- Flexing hinge between a bracket and a light arm with a pen; 400 a year.
- Datum: the line where the leaf leaves the bracket.
- Two M2 screws, 10 apart, clamp it 1.9 behind that line. Two more clamp it to the arm, 5.9 ahead of it.
- Plates 3.8 deep and 15 wide press it flat at both ends, leaving 4 free.
- In use the arm moves from 6.5 degrees below level to 7 above. By hand it can be lifted to a stop at 21. Show it at 2.5 above.
- The pen falls by weight alone: arm and pen give 4 to 7 N mm. The hinge may take no more than a third of that.
- The pen is 45 out and must not wander sideways.

The least moment is 4 N mm, so at 6.5 degrees the hinge may take about 1.3 N mm. It must be soft in bending and firm against twist.

Acetal film of 0.25 mm is cut flat. A 5 mm window parts the 15 mm width into two 5 mm straps with their middles 10 mm apart, which resist twist far better than one strap in the centre. With a modulus of 2,800 N/mm², they bend at 2,800 x 2 x 5 x 0.25³ / 12 / 4 = 9.1 N mm a radian, or 0.16 a degree. That makes 1.0 N mm at 6.5 degrees. Steel of the same thickness would be some seventy times stiffer.

At the 21 degree stop the surface strain is 0.125 x 0.366 / 4 = 1.1 %. Life in repeated bending is to be tested.

The 2.2 mm holes clear the M2 screws.

CAD program (build123d, mm):

```python
"""Hinge leaf. Underside on z = 0; it leaves the bracket at y = 0. Cut flat; the lifted arm bends it."""

from math import radians
from build123d import *

PEN_TILT = 2.5  # distal arm above level: pen up
M2_CLEAR = 2.2
HINGE_SCREWS = 10
LEAF_T, LEAF_W, LEAF_GRIP = 0.25, 15, 3.8
LEAF_FREE, LEAF_WINDOW = 4, 5  # two straps of 0.16 N mm a degree, against 3.9 to 7 N mm of arm and pen
HINGE_INSET = LEAF_GRIP / 2  # the screws from the leaf's free part
LEAF_R = LEAF_FREE / radians(PEN_TILT)  # the leaf as the lifted arm bends it


def row(count, pitch, middle=0):
    return [middle + (k - (count - 1) / 2) * pitch for k in range(count)]


HINGE_XS = row(2, HINGE_SCREWS)


def leaf_end():
    """Where the leaf's underside comes out of its bend, from where it leaves the bracket."""
    return Location((0, 0, LEAF_R)) * Rotation(PEN_TILT, 0, 0) * Location((0, 0, -LEAF_R))


def leaf_window():
    """It parts the leaf into two straps, which bend easily and stand far apart against twisting."""
    with BuildSketch(mode=Mode.PRIVATE) as window:
        with Locations((0, LEAF_FREE / 2)):
            RectangleRounded(LEAF_WINDOW, LEAF_WINDOW, 0.5)
    return window.sketch


with BuildPart() as leaf:
    with BuildSketch(Plane.XZ):
        Rectangle(LEAF_W, LEAF_T, align=(Align.CENTER, Align.MIN))
    revolve(axis=Axis((0, 0, LEAF_R), (1, 0, 0)), revolution_arc=PEN_TILT)
    for place, way in ((Location(), -1), (leaf_end(), 1)):
        with BuildSketch(Plane(place)):
            with Locations((0, way * LEAF_GRIP / 2)):
                Rectangle(LEAF_W, LEAF_GRIP)
            with Locations(*[(x, way * HINGE_INSET) for x in HINGE_XS]):
                Circle(M2_CLEAR / 2, mode=Mode.SUBTRACT)
        extrude(amount=LEAF_T)
    extrude(leaf_window(), LEAF_FREE, both=True, mode=Mode.SUBTRACT)

result = leaf.part
```
